- Holds a transformer and a choke in potting resin and leads their 18 W down into a cooled plate.
- Datum: middle of the cup's underside, which presses a soft gap pad onto the plate.
- Transformer: ferrite core 59.8 (x) x 62 (y) x 21.75 mm high, centred at x -15, y 0, 25 mm up. Its coil, 43.2 mm across, hangs below the core. The core's outer legs start 22.4 mm either side of its axis. The core must be earthed.
- Choke: a ring 48 mm across and 22.5 mm thick, axis along x, centred at x 30.25, y 6, 29 mm up.
- Fixing: two earthed M4 spacers, 7 mm across flats, with their tops 51.5 mm up, at x -54.5, y 28 and x 40, y -29.5. Screws go in from above.
- Room: x -63 to 51, y -37.5 to 37.5, 65 mm high.
- 40,000 a year.

The walls have to carry heat down, so the cup is metal. Die casting in A380 gives the stepped outline, ledges and lugs in one shot, and the cup is left bare so that it conducts to earth.

The foot is 96 x 70 mm with 2 mm walls, opening by 1.5 degrees a side for the tool. One corner is stepped in by 29 x 12 mm, which lets the second spacer stand beside the wall.

The coil hangs lower than the core, so the core can't lie on the floor. Two ledges, 56 mm long and 12.1 mm high, carry its outer legs. They keep the coil 1.4 mm off the floor, cool the ferrite and earth it.

The rim is 55.5 mm up, 2.5 mm above the choke, so resin covers everything. Two 4 mm lugs at the rim rest on the spacers. These set the cup's height, and so the squeeze on the gap pad.

CAD program (build123d, mm):

```python
"""Potting cup. Its walls lead the magnetics' heat down to the pad. The core's outer legs lie on two bare ledges, which cool and earth it."""

import math
from build123d import *

CLEAR = {3: 3.4, 4: 4.5, 5: 5.5, 6: 6.6}  # clearance holes
DRAFT = 1
FLOOR = 29
CAST_DRAFT, CORE_DRAFT, CAST_R = 1.5, 3, 1
FET = (16, 21, 5)
FET_GAP = 1.3
THERMAL_PAD, PAD_SQUEEZE, PEDESTAL = (84, 32, 0.8), 0.1, FLOOR + 1
FET_Z = PEDESTAL + THERMAL_PAD[2] - PAD_SQUEEZE
CONVERTER_Z = FET_Z + FET[2] + FET_GAP
CORE_LEG = 21.65
CUP, CUP_AT, CUP_NOTCH, CUP_WALL, CUP_R, CUP_EAR = (96, 70, 55.5), (231, -130), (29, 12), 2, 5, (20, 11, 4)
CUP_SCREWS = [(176.5, -102), (271, -159.5)]
CUP_SPACER_L = 45
CUP_Z = CONVERTER_Z + CUP_SPACER_L + CUP_EAR[2] - CUP[2]
LEDGE, LEDGES_X = (56, 3), (-24, 28)  # under the core's outer legs
TRANSFORMER = (216, CUP_AT[1], CUP_Z + 25)
CUT = Mode.SUBTRACT
MIDDLE = [(0, 0)]


def tan(angle):
    return math.tan(math.radians(angle))


def discs(d, z=0, at=MIDDLE, plane=Plane.XY):
    with BuildSketch(plane.offset(z)) as s:
        with Locations(*at):
            Circle(d / 2)
    return s.sketch


def slots(length, width, z=0, at=MIDDLE, plane=Plane.XY, angle=0):
    with BuildSketch(plane.offset(z)) as s:
        with Locations(*at):
            SlotOverall(length, width, rotation=angle)
    return s.sketch


def profile(corners, plane=Plane.XY):
    """An outline through corners (u, v) or (u, v, radius)."""
    if sum(a[0] * b[1] - a[1] * b[0] for a, b in zip(corners, corners[1:] + corners[:1])) < 0:
        corners = corners[::-1]
    with BuildSketch(plane) as s:
        Polygon(*[c[:2] for c in corners], align=None)
        for u, v, radius in (c for c in corners if len(c) == 3):
            fillet(s.vertices().sort_by_distance((u, v, 0))[0], radius)
    return s.sketch


def drafted(sketch, height, angle=DRAFT, mode=Mode.ADD):
    """Extrudes a sketch, upward or (negative) downward, narrowing by the draft angle."""
    return extrude([f if height > 0 else -f for f in sketch.faces()], abs(height), taper=angle, mode=mode)


def roots(part, point):
    """The edges where bosses and ribs stand on the face nearest to a point."""
    face = min(part.faces().filter_by(GeomType.PLANE).sort_by(SortBy.AREA)[-14:], key=lambda f: f.distance_to(point))
    return [edge for wire in face.inner_wires() for edge in wire.edges()]


def in_cup(x, y, z=CUP_Z):
    return x - CUP_AT[0], y - CUP_AT[1], z - CUP_Z


def cup_corners(inset):
    x, y, r = CUP[0] / 2 - inset, CUP[1] / 2 - inset, CUP_R - inset
    step_x, step_y = x - CUP_NOTCH[0], CUP_NOTCH[1] - y
    return [(-x, -y, r), (step_x, -y, r), (step_x, step_y, 3 + inset), (x, step_y, r), (x, y, r), (-x, y, r)]


def cup_outline(inset, z):
    return profile(cup_corners(inset - z * tan(CAST_DRAFT)), Plane.XY.offset(z))


(long, wide, t), top, (x, y, z) = CUP_EAR, CUP[2], in_cup(*TRANSFORMER)
screws = [in_cup(*at)[:2] for at in CUP_SCREWS]
with BuildPart() as room:
    drafted(cup_outline(CUP_WALL, top), CUP_WALL - top, CAST_DRAFT)
    fillet(room.edges().group_by(Axis.Z)[0], CAST_R)
with BuildPart() as p:
    drafted(cup_outline(0, top), -top, CAST_DRAFT)
    fillet(p.edges().group_by(Axis.Z)[0], CUP_WALL + CAST_R)
    for (u, v), (du, dv), angle in zip(screws, ((long - wide, 0), (0, long - wide)), (0, 90)):
        drafted(slots(long, wide, top, [(u + du / 2, v + dv / 2)], angle=angle), -t, CORE_DRAFT)
        fillet(p.edges(Select.NEW).filter_by(lambda e: e.center().Z < top - CAST_R), CAST_R)
    add(room.part, mode=CUT)
    drafted(slots(*LEDGE, CUP_WALL, [(x + u, y) for u in LEDGES_X], angle=90), z - (CORE_LEG + 0.1) / 2 - CUP_WALL, CORE_DRAFT)
    fillet(roots(p.part, (x, y, CUP_WALL)), CAST_R)
    drafted(discs(CLEAR[4] + 2 * t * tan(CORE_DRAFT), top, screws), -t, CORE_DRAFT, CUT)

result = p.part
```
